- Holds a swinging cutter guard beside the sole of an upturned planer. It comes off as one unit, by hand, when the planer leaves its stand.
- Datum: planer's middle x = 0, drum axis y = 0 (front negative), sole plane z = 0.
- Seat: an upright face on the planer at x = -79, 13 mm across, with an M6 thread for a hand knob at y = -31.5, z = -17, and a 5 mm peg, 4 mm long, at y = -31.5, z = -33.
- Guard post, upright at x = -66.5, y = -50.5: its collar rests at z = 0, and a 6 mm shank is riveted beneath.
- Stop post at x = -68.4, y = -32.6: 4 mm shank, with a rivet head 0.8 mm high.
- Behind y = -40.5 the planer's body lies at z = -4. The front shoe's edge is at x = -50.5.
- Load: 50 N sideways on the guard, 11 mm above the sole plane.
- 30,000 a year; damp and dust.

Between the sole plane and the planer's body there are 4 mm, and the stop post's rivet head takes 0.8 of them. That leaves room for a 3 mm plate with 0.2 mm to spare. I make the carrier from 3 mm DC01 sheet, stamped, folded once with a 2 mm inside radius, and zinc plated.

The upper leg lies level with the sole and carries both posts in holes 0.1 mm over their shanks. Its front corner is rounded about the guard post, which keeps it 5 mm from the moving shoe. The other leg hangs down against the seat. One 6.4 mm hole takes the knob's stud. A 5.1 mm hole, 16 mm lower, fits the peg and keeps the carrier from turning, so a single knob is enough.

The fold is 22.5 mm long. A 50 N push on the guard bends the hanging leg most at the seat's upper edge, 10.5 mm below the sole plane, with 50 x 21.5 / 33.75 = 32 MPa. That is far below the yield of mild steel.

The part in OpenSCAD (millimetres):

```openscad
// Guard carrier.

$fn = 96;
eps = 0.01;

POST = [-66.5, -50.5];
POST_RIVET = [6, 9, 1.6];
STOP_R = 18;
STOP_ANGLE = 96;
STOP_RIVET = [4, 5.8, 0.8];
CARRIER_T = 3;
CARRIER_R = 2;
CARRIER_X = -79;
CARRIER_KNOB = [-31.5, -17];  // one knob frees the whole guard for planing by hand
CARRIER_PEG = [-31.5, -33];
CARRIER_PEG_D = 5;
CARRIER_EDGE = CARRIER_X + CARRIER_R;
CARRIER_BEND = [-46, -23.5];
CARRIER_TOP = [[CARRIER_EDGE, -60, 2], [-50.9, -60, 9], [-66.6, CARRIER_BEND[1], 2]];  // its corners beyond the bend, in plan
CARRIER_SIDE = [[CARRIER_BEND[1], -40, 4], [-38.5, -40, 4], [CARRIER_BEND[0], -10, 5]];

function polar(r, angle, about = [0, 0]) = about + r * [cos(angle), sin(angle)];

STOP = polar(STOP_R, STOP_ANGLE, POST);
CARRIER_HOLES = [[POST_RIVET[0] + 0.1, POST], [STOP_RIVET[0] + 0.1, STOP]];
CARRIER_SIDE_HOLES = [[6.4, CARRIER_KNOB], [CARRIER_PEG_D + 0.1, CARRIER_PEG]];

bend = CARRIER_R + CARRIER_T;
outside = CARRIER_X - CARRIER_T;
front = CARRIER_BEND[0];
rear = CARRIER_BEND[1];

function unit(v) = v / norm(v);

function arc(r, from, to, about = [0, 0]) =
    let (n = ceil($fn * abs(to - from) / 360))
    [for (i = [0:n]) polar(r, from + (to - from) * i / n, about)];

// Points that round corner b, between its neighbours a and c
function fillet(a, b, c, r) =
    let (
        u = unit(a - b),
        v = unit(c - b),
        half = acos(u * v) / 2,
        inward = unit(u + v),
        middle = atan2(-inward[1], -inward[0]),
        reach = -sign(cross(u, v)) * (90 - half)
    )
    arc(r, middle - reach, middle + reach, b + inward * r / sin(half));

// Polygon from corners [x, y, radius]; radius 0 leaves a corner sharp
module rounded_polygon(corners) {
    n = len(corners);
    xy = [for (c = corners) [c[0], c[1]]];
    polygon([
        for (i = [0:n - 1])
            let (r = corners[i][2])
            each r > 0 ? fillet(xy[(i + n - 1) % n], xy[i], xy[(i + 1) % n], r) : [xy[i]]
    ]);
}

module plate(corners, holes) {
    difference() {
        linear_extrude(CARRIER_T)
            rounded_polygon(corners);
        for (h = holes)
            translate([h[1][0], h[1][1], -eps])
                cylinder(d = h[0], h = CARRIER_T + 2 * eps);
    }
}

module top() {
    translate([0, 0, -CARRIER_T])
        plate(concat(CARRIER_TOP, [[CARRIER_EDGE, rear, 0]]), CARRIER_HOLES);
}

module side() {
    translate([outside, 0, 0])
        rotate([90, 0, 90])
            plate(concat([[front, -bend, 0], [rear, -bend, 0]], CARRIER_SIDE), CARRIER_SIDE_HOLES);
}

// Its ends run into both plates by eps
module corner() {
    translate([CARRIER_EDGE, rear, -bend])
        rotate([90, 0, 0])
            linear_extrude(rear - front)
                polygon(concat(
                    [[eps, bend]],
                    arc(bend, 90, 180),
                    [[-bend, -eps], [-CARRIER_R, -eps]],
                    arc(CARRIER_R, 180, 90),
                    [[eps, CARRIER_R]]
                ));
}

union() {
    // Top plate
    top();

    // Side plate
    side();

    // Bend between them
    corner();
}
```
